Design the skeleton of a robot hand's palm. The datum is the wrist's centre line: x toward the thumb, z toward the fingertips.

On the front lie three finger motors, 15 mm wide, with outputs at x = 4, −17, −38 and z = 108, 105, 102 mm. Each takes M2 screws 9 and 30 mm behind its output and has a cable socket at 43 mm, facing the frame. The thumb's swing motor lies across, output at x = 12, z = 49.5, with the same holes toward −x.

The index motor (x = 29.5, z = 108) pivots ±10° about z = 90. Its pivot motor lies on the back, with M2 holes at x = 14.5 and −9.5. The thumb's own motor, on its carrier, sweeps about x = 12 between z = 20 and 40. Its side reaches 3.5 mm behind the face on which the finger motors lie, and its tail corner 4.2 mm.

The wrist block begins at z = 16, can be grooved 5 mm deep and sends up M3 screws at x = −20, 0, 20. Two covers and a board also mount here. Four straight fingers press with 15 N each at z = 206. 600 a year.

The fixed motors can all lie flat on a front or a back face, so a plate is the natural frame. It is milled from 6061-T6, 6 mm thick and 94 mm wide.

A 5 mm tongue enters the wrist block and has three M3 threads in its edge. Each fixed motor is held by two countersunk M2 screws, and a 9 × 8 mm window over each cable socket that faces the frame lets its plug through. The index gets an open slot 22 mm wide, with a 0.8 mm relief beside it for the swinging tail. The thumb gets a recess 4.25 mm deep and a through window for its cable end.

That recess makes the weakest section, near z = 26. About 32 mm of full thickness remains there between holes. Four fingers bend it with 60 N × 180 mm = 10.8 Nm, and 10,800 / 192 = 56 MPa, which 6061-T6 bears easily. Clearance holes and threads for covers and board fill the space left over.

CAD program (CadQuery, mm):

```python
"""Palm frame. Has a window over each gearmotor's inlet that faces it. The tails of the index's and the thumb's gearmotors swing over a recess and through a window."""

import math
import cadquery as cq

PITCH = {2: 0.4, 2.5: 0.45, 3: 0.5, 4: 0.7, 5: 0.8, 6: 1, 8: 1.25, 10: 0.75, 12: 1, 16: 1.5}  # fine threads from M10 on
CLEARANCE = {2: 2.4, 2.5: 2.9, 3: 3.4, 4: 4.5, 5: 5.5, 6: 6.6, 8: 9}
SUNK_HEAD = 2.24  # ISO 10642 head, in thread diameters
DRILL_POINT = 140
FINGERS = (("index", 29.5, 108), ("middle", 4, 108), ("ring", -17, 105), ("little", -38, 102))
LINK_L, SPREAD_ARM, CARRIER_GAP, INDEX_RELIEF = 56, 18, 2, 0.8
THUMB_X = 12
THUMB_Z = 28
THUMB_RECESS = 4.25
FINGER_W = 15
SERVO_R = 8
RIBBON_IN = 13
SERVO_SIDE_HOLES = (15, 39)
SERVO_BACK_HOLES = (9, 30, 41)
SERVO_INLET = LINK_L - RIBBON_IN
PLUG_WINDOW = (9, 8)
CARRIER_T = 4
PALM_ROOT = 16
TONGUE = (55, 5)
FRAME_Y = 4
FRAME_T = 6
PALM_R = 10
BACK_CORNERS = ((-33, PALM_ROOT), (35, PALM_ROOT), (44.5, 50), (44.5, 105), (-49.5, 100), (-49.5, 50))
PALM_SCREWS, BACK_SCREWS = ((-24, 26), (-31, 36), (-13, 34), (34.5, 53)), ((-15, 25), (33, 44), (-38, 88))
HAND_POSTS = ((-34, 41), (-12.5, 40), (24, 44), (1, 57))
TONGUE_SCREWS = (-20, 0, 20)


def drill_point(d):
    return d / 2 / math.tan(math.radians(DRILL_POINT / 2))


def tapped(m, depth):
    """A blind thread up from z = 0, drilled two pitches deeper."""
    core, deep = m - PITCH[m], depth + 2 * PITCH[m]
    return (
        cq.Workplane("XZ")
        .polyline([(0, 0), (m / 2, 0), (m / 2, depth), (core / 2, depth), (core / 2, deep), (0, deep + drill_point(core))])
        .close()
        .revolve(360, (0, 0), (0, 1))
    )


FRAME_BACK = FRAME_Y + FRAME_T
INDEX_X, INDEX_Z = FINGERS[0][1:]
SWING_Z = THUMB_Z + SERVO_R + CARRIER_T + CARRIER_GAP + FINGER_W / 2
SPREAD_SCREWS = [(INDEX_X - h, INDEX_Z - SPREAD_ARM) for h in SERVO_SIDE_HOLES]
FRAME_SCREWS = [(x, z - h) for _, x, z in FINGERS[1:] for h in SERVO_BACK_HOLES[:2]]
FRAME_SCREWS += [(THUMB_X - h, SWING_Z) for h in SERVO_BACK_HOLES[:2]]

FRONT = cq.Workplane("XZ", origin=(0, FRAME_Y, 0))
BACK = cq.Workplane("ZX", origin=(0, FRAME_BACK, 0))


def on_back(spots):
    """Places (x, z) on the back of the palm frame."""
    return [(z, x) for x, z in spots]


def palm_window(x0, x1, z0, z1, depth, corner=2.5):
    """A window from the front of the frame toward the back."""
    return (
        cq.Workplane("XZ", origin=((x0 + x1) / 2, FRAME_Y, (z0 + z1) / 2))
        .rect(x1 - x0, z1 - z0)
        .extrude(-depth)
        .edges("|Y")
        .fillet(corner)
    )


def plug_window(x, z, width, height):
    return palm_window(x - width / 2, x + width / 2, z - height / 2, z + height / 2, FRAME_T)


tongue = cq.Workplane("XZ", origin=(0, FRAME_Y, PALM_ROOT)).rect(TONGUE[0], 2 * TONGUE[1]).extrude(-FRAME_T)

frame = (
    cq.Workplane("XZ", origin=(0, FRAME_Y, 0))
    .polyline(BACK_CORNERS)
    .close()
    .extrude(-FRAME_T)
    .edges("|Y")
    .fillet(PALM_R)
    .union(tongue)
)
# the inner corners between the tongue and the plate
frame = frame.edges(
    cq.selectors.BoxSelector(
        (-TONGUE[0] / 2 - 0.5, FRAME_Y - 1, PALM_ROOT - 1),
        (TONGUE[0] / 2 + 0.5, FRAME_BACK + 1, PALM_ROOT + 1),
    )
).fillet(2.2)

frame = (
    frame
    .cut(palm_window(INDEX_X - 11, INDEX_X + 11, INDEX_Z - SERVO_INLET - 3, INDEX_Z + 5, FRAME_T))
    .cut(palm_window(INDEX_X - 13, INDEX_X + 13, INDEX_Z - SERVO_INLET - 4, INDEX_Z - SPREAD_ARM - 8, INDEX_RELIEF))
    .cut(palm_window(THUMB_X - 13, THUMB_X + 40, THUMB_Z - SERVO_R - 1, THUMB_Z + SERVO_R + CARRIER_T + 0.5, THUMB_RECESS))
    .cut(palm_window(THUMB_X - 6, THUMB_X + 6, THUMB_Z - SERVO_R - 1, THUMB_Z + SERVO_R + 1, FRAME_T))
)

for _, x, z in FINGERS[1:]:
    frame = frame.cut(plug_window(x, z - SERVO_INLET, *PLUG_WINDOW))
frame = frame.cut(plug_window(THUMB_X - SERVO_INLET, SWING_Z, PLUG_WINDOW[1], PLUG_WINDOW[0]))

frame = (
    frame
    .copyWorkplane(FRONT)
    .pushPoints(SPREAD_SCREWS)
    .cskHole(CLEARANCE[2], SUNK_HEAD * 2, 90)
    .copyWorkplane(BACK)
    .pushPoints(on_back(FRAME_SCREWS))
    .cskHole(CLEARANCE[2], SUNK_HEAD * 2, 90)
    .pushPoints(on_back(PALM_SCREWS))
    .hole(CLEARANCE[2])
    .pushPoints(on_back(BACK_SCREWS))
    .hole(2.5)
    .pushPoints(on_back(HAND_POSTS))
    .hole(2)
)

for x in TONGUE_SCREWS:
    frame = frame.cut(tapped(3, 5.2).translate((x, FRAME_Y + FRAME_T / 2, PALM_ROOT - TONGUE[1])))

result = frame
```
